An operator's handle is clamped to an 80 mm square mast with 8 mm corner radii, which is an airtight vessel and may not be drilled for it. This plate is the front half of the clamp: four M8 x 100 screws, 102 mm apart across and 42 mm apart in height, pass through it and beside the mast into 10 mm deep threads in a plate behind, and are tightened to 5 kN each. The handle may be pushed up or down with 300 N, 580 mm behind the mast; 60 a year, indoors.

The screws must pull the plate onto the mast without bending it for good. They sit 19 mm outside the flat of the mast's face, so two of them at 5 kN bend the plate with 190 Nm at that line. A plate 66 mm high and 10 mm thick carries it at 173 MPa, about half the yield of S355.

Ten millimetres also suits the screws: 10 + 80 + 10 makes exactly 100 mm, so they fill the rear threads and do not stick out.

A 300 N push makes 174 Nm. Over the 54 mm from the plates' lower edge to the upper screws that is 1.6 kN a screw, well below the clamping force, so the joint stays shut.

The blank, 130 x 66 mm with 4 mm corners, is laser-cut. Its four 9 mm holes are smaller than the plate is thick, so they are drilled in a jig.

CAD program (OpenSCAD, mm):

```openscad
// Handle front plate.

$fn = 96;

handle_plate = [130, 66, 10];
handle_holes = [102, 42];
corner = 4;
hole = 9;
eps = 0.01;

module rounded_rectangle(size, r) {
    offset(r = r)
        square([size[0] - 2 * r, size[1] - 2 * r], center = true);
}

module grid(across, up) {
    for (x = [-1, 1], y = [-1, 1])
        translate([x * across / 2, y * up / 2])
            children();
}

difference() {
    linear_extrude(height = handle_plate[2])
        rounded_rectangle(handle_plate, corner);

    // Round holes through the plate
    grid(handle_holes[0], handle_holes[1])
        translate([0, 0, -eps])
            cylinder(d = hole, h = handle_plate[2] + 2 * eps);
}
```
